- Front frame of a tractor cab terminal. Datum: centre of the front face, z toward the driver.
- Display with touch glass: 235 x 143 mm, lit area 222.7 x 125.3 mm, taped on from behind with 0.8 mm tape.
- Case: opening 267.6 x 164.6 mm at the front, narrowing by 3 degrees a side. Its ledge at z = -3.5 carries a foam gasket 2.5 mm wide.
- Eight 2.9 mm thread-forming screws come from behind at (±124, ±72.5) and (±43, ±75.3). The case's screw seats face forward at z = -14, and the screws reach 9.3 mm past them.
- Six rubber keys, 4.8 mm across, at x = -124, from y = 48 down in 13 mm steps. Their board lies at z = -7, held by 2.2 mm screws at (-124, 57.5) and (-124, -26.5).
- Pads behind the display push forward with 240 N in all.
- Sun, fingers, splashes; -25 to 55 °C.
- Volume: 3,000 a year.

A thin frame with seven openings and ten posts is one shot in a mould, so it is injection moulded in PC-ABS, which is tough in the cold. The plain grade fades and turns brittle in the sun, so order a black, UV-stabilised one.

The plate is 266 x 163 x 2.5 mm and drops into the case with under 1 mm of play a side. The window is 229 x 131 mm at the back. It shows the whole lit area and leaves the glass 3 mm of overlap at the sides and 6 mm above and below. Its edges flare toward the front, which also frees it from the mould.

Eight bosses reach back to z = -14 and stop on the case's seats. That fixes the gasket's squeeze however hard the screws are driven. Each is 5.8 mm across at its tip with a 2.3 mm pilot 11.5 mm deep, so the screws never bottom.

Two short posts carry the key board. Ribs 5 mm high above, below and to the right of the display place it with 0.8 mm of room while the tape is pressed on. On the left nothing stops it short of the corner screws' bosses, 3.6 mm away, which is more than the glass's overlap. So lay the display against the right-hand rib: the lit area still shows whole, and the glass keeps 2.2 mm of overlap on the left.

CAD program (CadQuery, mm):

```python
"""Bezel."""

import math
import cadquery as cq

TAPPING_PILOT = 2.3
BEZEL_W = 266
BEZEL_H = 163
BEZEL_R = 6
BEZEL_T = 2.5
WINDOW_W, WINDOW_H = 229, 131
PANEL_W = 235
PANEL_H = 143
PANEL_ROOM = 0.8
CORNER_SCREW_GRID, EDGE_SCREW_GRID, BEZEL_BOSS_Z = (248, 145), (86, 150.6), -14
KEY_X, KEY_TOP, KEY_PITCH, KEY_COUNT, KEY_D = -124, 48, 13, 6, 5
KEY_BOARD_Z = -7
KEY_SCREW_YS = (57.5, -26.5)


def grid(size, at=(0, 0)):
    return [(at[0] + i * size[0] / 2, at[1] + j * size[1] / 2) for i in (-1, 1) for j in (-1, 1)]


def lean(height, draft):
    return abs(height) * math.tan(math.radians(draft))


def slab(w, h, r, z, at=(0, 0)):
    """A rounded rectangle that lies at height z."""
    outline = cq.Sketch().rect(w, h).vertices().fillet(r)
    return cq.Workplane("XY", origin=(at[0], at[1], z)).placeSketch(outline)


def pegs(spots, d, root, tip, draft):
    """Round bosses or holes along z, d across at the tip and widening toward the root by the draft."""
    wide, high = d / 2 + lean(tip - root, draft), abs(tip - root)
    toward_tip = cq.Vector(0, 0, 1 if root < tip else -1)
    cone = cq.Solid.makeCone(wide, d / 2, high, cq.Vector(0, 0, root), toward_tip)
    return cq.Workplane("XY").pushPoints(spots).eachpoint(lambda loc: cone.moved(loc))


CORNER_SCREWS, EDGE_SCREWS = grid(CORNER_SCREW_GRID), grid(EDGE_SCREW_GRID)
BEZEL_SCREWS = CORNER_SCREWS + EDGE_SCREWS
KEY_SPOTS = [(KEY_X, KEY_TOP - k * KEY_PITCH) for k in range(KEY_COUNT)]
KEY_SCREWS = [(KEY_X, y) for y in KEY_SCREW_YS]

bezel = (
    slab(BEZEL_W, BEZEL_H, BEZEL_R, -BEZEL_T)
    .extrude(BEZEL_T, taper=1)
    .cut(slab(WINDOW_W + 1, WINDOW_H + 1, 2, 0).extrude(-BEZEL_T, taper=11))
    .union(pegs(BEZEL_SCREWS, 5.8, -BEZEL_T, BEZEL_BOSS_Z, 1))
    .cut(pegs(BEZEL_SCREWS, TAPPING_PILOT, BEZEL_BOSS_Z, -BEZEL_T, 0.5))
    .union(pegs(KEY_SCREWS, 4.4, -BEZEL_T, KEY_BOARD_Z, 1))
    .cut(pegs(KEY_SCREWS, 1.7, KEY_BOARD_Z, -1.4, 0.5))
    .cut(pegs(KEY_SPOTS, KEY_D + 0.5, 0, -BEZEL_T, 2))
)
for side in (-1, 1):  # ribs that place glass and display
    rib_y = side * (PANEL_H / 2 + PANEL_ROOM + 0.75)
    bezel = bezel.union(slab(70, 1.5, 0.5, -BEZEL_T, (0, rib_y)).extrude(-5, taper=1))
rib_x = PANEL_W / 2 + PANEL_ROOM + 0.75
bezel = bezel.union(slab(1.5, 80, 0.5, -BEZEL_T, (rib_x, 0)).extrude(-5, taper=1))

result = bezel
```
